We need the former that carries a transformer's windings and insulates them from the core. Take the centre of the core's tongue as datum.

- The tongue is 44.4 mm wide and 70.2 mm deep through the stack. The windows beside it are 22.2 mm wide and 66.6 mm high, lined with 0.25 mm sheet on the outer leg and both yokes. Leave 0.5 mm of height so that the core's joints close.
- The windings need 60 mm of height and 17.5 mm of build. At the open ends the copper bulges to 57 mm from the centre, and the padded wrap over it to 59.5 mm at the upper flange.
- Terminal blocks sit on the upper end, from 4.5 to 25 mm beyond each core face. Their bays are centred 5.55 and 16.65 mm either side of the middle. Sleeved leads up to 2.4 mm across must come up near each bay, from 40 mm outward.

It sees 120 °C, a varnish bake and a 2.5 kV test. Quantity: 10,000 a year.

A tube with two flanges does the job, injection moulded in flame-retardant glass-filled PA6.

- **Height:** 66.6 less two liners and 0.5 mm of play gives 65.6 mm, with 60.2 mm between the flanges.
- **Bore:** 70.6 x 44.8 mm at the waist, 0.4 mm over the core. It opens by 0.5° a side toward both mouths, so each mould half can draw its core. The flat walls are 1.3 to 1.8 mm.
- **Winding space:** two slides form it, drafted from the middle. The flanges therefore thin from 2.7 to 2.3 mm at the window sides. The tube's corners have a 2 mm radius for the wire.
- **Flanges:** 114.6 x 87.6 mm. They cover the bulging copper and clear the window liners by 0.35 mm a side. The wrap stands up to 2.2 mm past their ends; it is only insulation and needs no cover.
- **Slots:** ten at each end, open to the edge so that the mould halves form them. Four are 2.6 mm wide and reach in to 38.5 mm from the centre, for the leads; they lie within 2 mm of the bays' centres.

The model, in FreeCAD:

```python
"""Bobbin. The origin is its own centre, 0.25 mm below the tongue's, as it rests on the lower liner; z points up."""

import math

import FreeCAD as App
import Part
from FreeCAD import Vector

DRAFT = 0.5
SLOPE = math.tan(math.radians(DRAFT))
LEG = 22.2
WINDOW_H = 3 * LEG
PACK_T, PACKS = 2.6, 27  # five sheets a pack, at a stacking factor of 0.96
STACK = PACKS * PACK_T
LINER_T = 0.25
WINDOW_PLAY = 0.5  # lets the joints of the core close
BOBBIN_H = WINDOW_H - 2 * LINER_T - WINDOW_PLAY
BORE_X, BORE_Y = STACK + 0.4, 2 * LEG + 0.4
TUBE_X, TUBE_Y, TUBE_R, ROOT_R = BORE_X + 3.6, BORE_Y + 3.2, 2, 0.8
FLANGE_X, FLANGE_Y, FLANGE_R, FLANGE_T = 114.6, 87.6, 12, 2.7
SLOTS, SLOT_PITCH, SLOT_W, SLOT_END, FINGER_R = 10, 7.1, 2.2, 48.5, 2
LEAD_SLOT_END, LEAD_SLOT_W = 38.5, 2.6  # the slots that carry leads reach the primary and pass a sleeve
COIL_H = BOBBIN_H - 2 * FLANGE_T
BAYS = 4
BAY_PITCH = 11.1
BAY_Y = [(k - (BAYS - 1) / 2) * BAY_PITCH for k in range(BAYS)]
LEAD_Y = [(y // SLOT_PITCH + 0.5) * SLOT_PITCH for y in BAY_Y]  # the flange's slot under each bay


def slot_pair(end, width, slot_y):
    """Slots with a round end, open to both ends of the flange."""
    r, z = width / 2, -BOBBIN_H / 2
    outside = FLANGE_X / 2 + 1
    arc = Part.Arc(
        Vector(end + r, slot_y + r, z),
        Vector(end, slot_y, z),
        Vector(end + r, slot_y - r, z),
    ).toShape()
    sides = Part.makePolygon([
        Vector(end + r, slot_y - r, z),
        Vector(outside, slot_y - r, z),
        Vector(outside, slot_y + r, z),
        Vector(end + r, slot_y + r, z),
    ])
    slot = Part.Face(Part.Wire([arc] + sides.Edges)).extrude(Vector(0, 0, BOBBIN_H))
    return [slot, slot.mirror(Vector(0, 0, 0), Vector(1, 0, 0))]


def bore_section(z):
    """Outline of the bore at height z, drafted from the middle to both ends."""
    bx = BORE_X / 2 + abs(z) * SLOPE
    by = BORE_Y / 2 + abs(z) * SLOPE
    return Part.makePolygon([
        Vector(-bx, -by, z),
        Vector(bx, -by, z),
        Vector(bx, by, z),
        Vector(-bx, by, z),
        Vector(-bx, -by, z),
    ])


x, y = TUBE_X / 2, TUBE_Y / 2

# half the winding space, drafted toward its slide
depth = FLANGE_Y / 2 + 1
room_x = -FLANGE_X / 2 - 1
inner_z = COIL_H / 2
outer_z = inner_z + depth * SLOPE
room = Part.Face(Part.makePolygon([
    Vector(room_x, 0, -inner_z),
    Vector(room_x, 0, inner_z),
    Vector(room_x, -depth, outer_z),
    Vector(room_x, -depth, -outer_z),
    Vector(room_x, 0, -inner_z),
])).extrude(Vector(FLANGE_X + 2, 0, 0))

z = -BOBBIN_H / 2
tube = Part.Face(Part.makePolygon([
    Vector(x, 0, z),
    Vector(-x, 0, z),
    Vector(y * SLOPE - x, -y, z),
    Vector(x - y * SLOPE, -y, z),
    Vector(x, 0, z),
])).extrude(Vector(0, 0, BOBBIN_H))
corners = [e for e in tube.Edges if abs(e.CenterOfMass.z) < 1 and e.CenterOfMass.y < -y / 2]
tube = tube.makeFillet(TUBE_R, corners)

room = room.cut(tube)
roots = [
    e for e in room.Edges
    if abs(e.CenterOfMass.z) > COIL_H / 4
    and abs(e.CenterOfMass.x) < x + 1
    and e.CenterOfMass.y > -y - 1
]
room = room.makeFillet(ROOT_R, roots)

# flange outline over the full height
bobbin = Part.makeBox(FLANGE_X, FLANGE_Y, BOBBIN_H, Vector(-FLANGE_X / 2, -FLANGE_Y / 2, -BOBBIN_H / 2))
bobbin = bobbin.makeFillet(FLANGE_R, [e for e in bobbin.Edges if abs(e.CenterOfMass.z) < 1])
slots = []
for k in range(SLOTS):
    slots += slot_pair(SLOT_END, SLOT_W, (k - (SLOTS - 1) / 2) * SLOT_PITCH)
bobbin = bobbin.cut(slots)
lead_slots = []
for lead_y in LEAD_Y:
    lead_slots += slot_pair(LEAD_SLOT_END, LEAD_SLOT_W, lead_y)
bobbin = bobbin.cut(lead_slots)
fingers = [
    e for e in bobbin.Edges
    if abs(e.CenterOfMass.z) < 1 and abs(e.CenterOfMass.x) > FLANGE_X / 2 - 1
]
bobbin = bobbin.makeFillet(FINGER_R, fingers)

bobbin = bobbin.cut(room)
bobbin = bobbin.cut(room.mirror(Vector(0, 0, 0), Vector(0, 1, 0)))

bore = Part.makeLoft([bore_section(h) for h in (-BOBBIN_H / 2, 0, BOBBIN_H / 2)], True, True)
bobbin = bobbin.cut(bore)

result = bobbin
Part.show(result)
```
